Quilts 1,850 to 2,400 mm wide are clipped into a flat frame. Each end of the frame has a telescopic bar, and this is its fixed half. All positions run from its left end, which is welded to a lug on the frame's side.

- A flat slide, 40 × 10 mm and 760 mm long, enters from the right. Its outer end stands 1,856 to 2,406 mm from the datum. On top it carries a riser over its outer 50 mm, a lug on the riser that reaches 3 mm further in, and a screwed-on clip from 73 to 147 mm from that end.
- Two M6 screws, 22 mm apart across the bar and 18 mm from its mouth, press the slide down. Their threads are in a pad, 30 × 44 × 6 mm, welded on top of the bar 3 mm short of the mouth.
- Six clips sit on top at 110, 436, 762, 1,088, 1,414 and 1,740 mm. Each has two 4.2 mm tapping screws 60 mm apart along the bar, reaching 6.5 mm below the top.
- Moving parts pass 30 mm below the clips' seat.
- Load: about 100 N spread over 2.46 m, own weight included.
- 400 a year.

The slide has to run inside, so the bar is a tube: 50 × 20 × 2 mm, in S235. Its inside is 46 × 16 mm. The slide lies on the floor with 3 mm at each side, its top 8 mm below the bar's, so the clip screws' tips pass 1.5 mm above it.

The length of 1,818 mm serves the widest quilt, with 172 mm of slide inside, and the narrowest with a shorter riser and lug on the slide. Once the slide's outer end comes nearer than 1,965 mm, its clip meets the mouth and has to come off; at the narrowest, the bar's own last clip is 116 mm from that end and does its work. Even then a riser of 50 mm and its lug would stop the slide at 1,868 mm, 12 mm too soon. The tube can't be cut back that far, as only 8 mm lie between its last clip and the pad. So the slide's designer is asked to shorten both by 20 mm at their inner ends, the riser to 30 mm. That leaves 8 mm to spare at the narrowest, of which the weld in front of the pad takes about 3 mm. The tube is drawn to suit.

The 20 mm height leaves 10 mm above the moving parts. As a plain beam the tube sags about 5 mm under 100 N. The thinner slide adds to that, so the gap is to be checked at the widest setting.

The tube is sawn, then drilled through its top wall only: twelve 3.3 mm holes for the tapping screws, and two of 6.6 mm for the clamp screws to pass. It is powder coated after lug and pad are welded on.

The part in CadQuery (millimetres):

```python
"""End bar. The brief's datum, its left end, is at x = -1088; its top is at z = 10."""

import cadquery as cq

BAR = 40
BAR_X = (-1285, 1035)
STRIP = (50, 6)
STRIP_X = (BAR_X[0] + (BAR + STRIP[0]) / 2, BAR_X[1] - (BAR + STRIP[0]) / 2)
END_BAR = (50, 20, 2)
END_BAR_L = STRIP_X[1] - STRIP_X[0] - STRIP[0] - 4
END_BAR_MOUTH = 730
SLIDE_PAD = (30, 44, 6)
SLIDE_SCREW = 11
SLIDE_PAD_X = END_BAR_MOUTH - SLIDE_PAD[0] / 2 - 3
END_CLIPS = [326 * k for k in range(-3, 4)]
CLIP_SCREW = 30
TUBE_CLIPS = END_CLIPS[:-1]
CLEAR = {3: 3.4, 4: 4.5, 5: 5.5, 6: 6.6, 8: 9, 10: 11}
TAPPING_HOLE = 3.3


def rounded_bar(w, h, r, start, end):
    """A bar along x with rounded long edges."""
    return (
        cq.Workplane("YZ", origin=(start, 0, 0))
        .rect(w, h)
        .extrude(end - start)
        .edges("|X")
        .fillet(r)
    )


def tube(w, h, wall, start, end):
    """A rectangular tube along x."""
    r = 1.6 * wall
    outside = rounded_bar(w, h, r, start, end)
    inside = rounded_bar(w - 2 * wall, h - 2 * wall, r - wall, start, end)
    return outside.cut(inside)


def holes(points, d):
    """Cutters for holes through the top wall."""
    return cq.Workplane("XY").pushPoints(points).circle(d / 2).extrude(END_BAR[1] / 2)


SLIDE_SCREWS = [(0, -SLIDE_SCREW), (0, SLIDE_SCREW)]

result = (
    tube(*END_BAR, -END_BAR_L / 2, END_BAR_MOUTH)
    .cut(holes([(x + s * CLIP_SCREW, 0) for x in TUBE_CLIPS for s in (-1, 1)], TAPPING_HOLE))
    .cut(holes([(SLIDE_PAD_X, y) for _, y in SLIDE_SCREWS], CLEAR[6]))
)
```
